Each of two picture tubes on a simulator's roof stands in a sheet aluminium housing that is open at the top. A lid must close it against dust and stray light. The housing is 405 by 375 mm outside, with 25 mm corner radii and a 2 mm skin, and has its own cooling slots in the sides. The tube's neck ends 37 mm below the rim. The lid is never taken off alone, since the whole housing lifts away, and people may touch its edge when they do that. One machine is built, with two lids.

Since the lid never comes off alone, it can be welded on, which needs no flange or screws. It is a flat plate of 5052-H32, cut by laser to the housing's own outline, 405 by 375 mm with 25 mm corners. The two edges meet flush, and the seam runs round the outside, where a torch reaches it.

At 2 mm the lid is as thick as the skin, so both sides of the seam melt alike. It weighs 0.8 kg. It has no slots of its own, because dust would fall straight through them onto the tube.

The laser leaves its edges square and sharp, as they are drawn. They are broken by hand, by 0.2 to 0.5 mm, before welding, as a panel of this size is too large to tumble.

The part in FreeCAD (millimetres):

```python
"""Hood lid."""

import FreeCAD as App
import Part
from FreeCAD import Vector

SKIN = 2
HOOD = (405, 375, 360)
HOOD_RADIUS = 23  # inside radius


def plain_plate(width, length, thickness, corner):
    plate = Part.makeBox(width, length, thickness, Vector(-width / 2, -length / 2, 0))
    upright = [
        e for e in plate.Edges
        if abs(e.BoundBox.ZLength - thickness) < 0.01
    ]
    return plate.makeFillet(corner, upright)


result = plain_plate(*HOOD[:2], SKIN, corner=HOOD_RADIUS + SKIN)
Part.show(result)
```
